A small servo motor of 0.7 kg hangs shaft-up from this part and drives a toothed belt, which pulls on it with 145 N at the peak. The motor has a 40 mm square face with a 30 mm spigot 2.5 mm high, and holes for four M4 screws on a 46 mm circle. Four pillars, 7 mm across flats with M4 threads, stand at ±13 mm along the belt and ±39 mm across it, measured from the motor's axis. The motor must slide 2 mm each way along the belt to tension it. One 5 mm lead passes down on each side, 38 mm from the axis, and has to be let by. 60 are needed a year; the place is dry, under a hood.

This is a flat job, so the outline is cut by laser from 4.76 mm mild steel, 42 x 89 mm, and zinc plated. A 30 mm bore takes the motor's spigot. It is bored after cutting, because it sets the pulley's place and a laser edge is too rough for a fit. The motor's four M4 threads are tapped straight into the plate; 4.76 mm gives nearly seven turns, enough for a light motor, and saves loose nuts.

Over the pillars are slots 4.5 mm wide, with 4 mm between the centres of their ends. They let the whole plate slide ±2 mm while the belt is tensioned, and then the screws clamp it.

In the middle of each 42 mm edge, a notch 10 mm wide cuts the plate back to 62 mm across. The 5 mm leads drop through there, with 2.5 mm to spare on each side, so the plate can slide without pinching them.

The part in OpenSCAD (millimetres):

```openscad
// Roll motor plate.

$fn = 96;
eps = 0.01;

clear_4 = 4.5;  // ISO 273, medium
plate = 4.76;

// frame 40 motor
pilot = 30;
pcd = 46;

tension = 2;  // each drive slides this far each way
plate_waist = 62;
plate_r = 3;
plate_screw_y = 39;

// roll plate
length = 42;
width = 89;
screws = 13;
notch = 10;

module rectangle_rounded(x, y, r) {
    offset(r = r) square([x - 2 * r, y - 2 * r], center = true);
}

module slot(separation, d) {
    hull()
        for (x = [-separation / 2, separation / 2])
            translate([x, 0]) circle(d = d);
}

// Hole down from the face at z = 0
module sink(d, depth) {
    translate([0, 0, -depth - eps]) cylinder(d = d, h = depth + 2 * eps);
}

module motor_plate_outline() {
    difference() {
        rectangle_rounded(length, width, plate_r);
        for (side = [-1, 1]) {
            translate([0, side * width / 2])
                rectangle_rounded(notch, width - plate_waist, plate_r);
            for (x = [-screws, screws])
                translate([x, side * plate_screw_y])
                    slot(2 * tension, clear_4);
        }
    }
}

difference() {
    linear_extrude(plate) motor_plate_outline();
    translate([0, 0, plate]) {
        sink(pilot, plate);
        for (k = [0:3])
            rotate([0, 0, 45 + 90 * k])
                translate([pcd / 2, 0, 0]) sink(4, plate);
    }
}
```
